Cover for a drone's upright distribution board. Datum: the middle of its open back; x across, y up, z forward.

- Board: 190 x 75 x 1.6, back at z = 3; 2.9 x 8 mm screws at (±66, 31), (±66, -3), (±22, -3).
- Plug windows, 14 wide, by height: (±84, 1) 17; (±84, 24) 20; (46, 10) 17.5; (-46, 14) 15. In a row at y = -22, x = -84, -65, -46, -28, -10, 9, 28, 46, 65, 84: 15 high, but 23.5 at -65, 20.5 at 65, 18 at 84.
- A module in front, its ears on supports at z = 18 and its body, 56 x 38, between them with its back at z = 12: screws at (±32, 20 ±14), plug through 20 x 9 at (0, 20).
- Frame bolts M4 at (±104, 18) and (±104, -2); back plate M3 at (±104, 8).
- Potting compound is poured in from behind. Water may run down the front.
- 2,000 a year.

The compound makes this a shallow tray, poured face down: 198 x 82 outside, 12 deep, with 2 mm walls that leave the board 1.4 to 1.9 mm along its edges and 1.1 mm at its corners. Six bosses hang from the front wall to the board's face. They set its height, and the screws go in from behind before pouring. The screws reach z = 11, and z = 11.8 if they come 0.8 mm over length, which leaves only 0.2 mm of a plain front wall. Pilot holes right through it would let water follow the threads in to the board. So they end at z = 12, each under a cap on the front, 5 mm across and 1 mm thick.

The front does not hold the compound by itself: it would run out round the sockets in the windows, through the module's opening and through the module's four screw holes, which are open to the tray. A silicone mat under the front closes them all during pouring. It fits round the sockets, fills the screw holes back to z = 10, and keeps the module's opening free back to z = 7.5, where the plug ends.

Each plug window has a raised collar, 2.5 mm high and 1.4 wide. Water running down the front is led round the openings instead of into them. The close bottom row leaves only 4 to 5 mm between windows, so neighbouring collars stand nearly side by side.

Four 6 mm bosses carry the module's ears, and its body lies between them with its back on the front wall. That covers the opening for its plug, which has no collar, but does not seal it, so a bead of sealant goes round the opening before the module is screwed on. Outside the tray, 3 mm ears take the frame bolts and plate screws, so these stay out of the potted space.

Sixteen windows would be slow to cut, but a mould forms them at once. Glass-filled nylon holds the pilot holes' threads and stays flat.

CAD program (FreeCAD, mm):

```python
"""Hub housing."""

import math
import FreeCAD as App
import Part
from FreeCAD import Vector

Z = Vector(0, 0, 1)
BOTH = (1, -1)
CLEAR = {3: 3.4, 4: 4.5, 5: 5.5, 6: 6.6}  # ISO 273 clearance holes
PILOT = 2.3
BOSS = 6.4
DRAFT = 1
RIB_DRAFT = 0.6


def tan(degrees):
    return math.tan(math.radians(degrees))


def four(u, v):
    return [(u, v), (-u, v), (-u, -v), (u, -v)]


BOARD_T = 1.6
SHELL_WALL = 2
HUB_SIZE = (198, 82)
HUB_H = 12
HUB_SHROUD_H = 2.5
HUB_DROP = 8
HUB_BOLTS = [(x, y + HUB_DROP) for x, y in four(104, 10)]
HUB_EAR_SCREWS = [(x, HUB_DROP) for x, _ in HUB_BOLTS[:2]]
HUB_BOARD_Z = 3
HUB_BOARD_SCREWS = [(-66, 31), (66, 31), (-66, -3), (66, -3), (-22, -3), (22, -3)]
HUB_SOCKETS = {  # kind, x, y
    "arm 1": ("Micro-Fit 1x4", 84, 1),
    "arm 2": ("Micro-Fit 1x4", -84, 1),
    "arm 3": ("Micro-Fit 1x5", 84, 24),
    "arm 4": ("Micro-Fit 1x5", -84, 24),
    "battery": ("Micro-Fit 2x2", -84, -22),
    "radar": ("Micro-Fit 2x2", -46, -22),
    "terrain": ("Micro-Fit 2x2", -28, -22),
    "rear radar": ("Micro-Fit 2x2", -10, -22),
    "weight": ("Micro-Fit 2x6", -65, -22),
    "lamps": ("Mini-Fit 2x2", 9, -22),
    "camera": ("Micro-Fit 2x3", 28, -22),
    "rear camera": ("Micro-Fit 2x3", 46, -22),
    "payload": ("Micro-Fit 2x5", 65, -22),
    "power": ("XT60", 84, -22),
    "test": ("Micro-Fit 1x3", -46, 14),
    "receiver": ("Micro-Fit 2x4", 46, 10),
}
HUB_WINDOW = (14, 15, 1.5)
LONG_WINDOWS = {"Micro-Fit 1x4": 17, "Micro-Fit 1x5": 20, "Micro-Fit 2x4": 17.5, "Micro-Fit 2x5": 20.5, "Micro-Fit 2x6": 23.5, "XT60": 18}
RTK_AT = (0, 20)
RTK_SCREWS = [(RTK_AT[0] + x, RTK_AT[1] + y) for x, y in four(32, 14)]


def span(u0, u1, v0, v1, r):
    """Rounded rectangle as its limits and corner radius."""
    return (min(u0, u1), max(u0, u1), min(v0, v1), max(v0, v1), r)


def rect(w, h, r, u=0, v=0):
    return span(u - w / 2, u + w / 2, v - h / 2, v + h / 2, r)


def inset(shape, by):
    u0, u1, v0, v1, r = shape
    return (u0 + by, u1 - by, v0 + by, v1 - by, r - by)


def outline(shape, z):
    u0, u1, v0, v1, r = shape
    return Part.Wire([
        Part.makeLine(Vector(u0 + r, v0, z), Vector(u1 - r, v0, z)),
        Part.makeCircle(r, Vector(u1 - r, v0 + r, z), Z, 270, 360),
        Part.makeLine(Vector(u1, v0 + r, z), Vector(u1, v1 - r, z)),
        Part.makeCircle(r, Vector(u1 - r, v1 - r, z), Z, 0, 90),
        Part.makeLine(Vector(u1 - r, v1, z), Vector(u0 + r, v1, z)),
        Part.makeCircle(r, Vector(u0 + r, v1 - r, z), Z, 90, 180),
        Part.makeLine(Vector(u0, v1 - r, z), Vector(u0, v0 + r, z)),
        Part.makeCircle(r, Vector(u0 + r, v0 + r, z), Z, 180, 270),
    ])


def pads(z, height, shapes, draft):
    """Rounded rectangles raised from z; with draft they narrow upwards."""
    by = height * tan(draft)
    return [Part.makeLoft([outline(s, z), outline(inset(s, by), z + height)], True, True) for s in shapes]


def rounds(z, height, d, centres, draft=0):
    """Round pins raised from z; with draft they narrow upwards."""
    if draft:
        top = d / 2 - height * tan(draft)
        return [Part.makeCone(d / 2, top, height, Vector(x, y, z)) for x, y in centres]
    return [Part.makeCylinder(d / 2, height, Vector(x, y, z)) for x, y in centres]


def hub_window(socket):
    kind, x, y = socket
    width, length, r = HUB_WINDOW
    return rect(width, LONG_WINDOWS.get(kind, length), r, x, y)


def hub_ears():
    x = HUB_BOLTS[0][0]
    return [span(s * (x - 8), s * (x + 6), HUB_DROP - 17, HUB_DROP + 17, 4) for s in BOTH]


rim = rect(*HUB_SIZE, 5)
roof = HUB_H - SHELL_WALL
windows = [hub_window(socket) for socket in HUB_SOCKETS.values()]

part = pads(0, HUB_H, [rim], DRAFT)[0]
part = part.multiFuse(
    pads(0, 3, hub_ears(), DRAFT)
    + pads(HUB_H, HUB_SHROUD_H, [inset(w, -1.4) for w in windows], DRAFT)
    + rounds(HUB_H, 6, BOSS, RTK_SCREWS, DRAFT)
    + rounds(HUB_H, 1, 5, HUB_BOARD_SCREWS, DRAFT)  # caps keep water out of the board screws' pilot holes
).removeSplitter()

cavity = rect(HUB_SIZE[0] - 2 * SHELL_WALL, HUB_SIZE[1] - 2 * SHELL_WALL, 3)
part = part.cut(pads(0, roof, [cavity], DRAFT)[0])

boss_z = HUB_BOARD_Z + BOARD_T
part = part.multiFuse(rounds(boss_z, roof - boss_z, BOSS - 0.6, HUB_BOARD_SCREWS, -DRAFT)).removeSplitter()

part = part.cut(pads(roof, HUB_H, windows + [rect(20, 9, 1.5, *RTK_AT)], -RIB_DRAFT))
part = part.cut(
    rounds(0, HUB_H, PILOT, HUB_BOARD_SCREWS)
    + rounds(0, HUB_H, CLEAR[4], HUB_BOLTS)
    + rounds(0, HUB_H, CLEAR[3], HUB_EAR_SCREWS)
    + rounds(roof, HUB_H, PILOT, RTK_SCREWS)
)

result = part.removeSplitter()
Part.show(result)
```
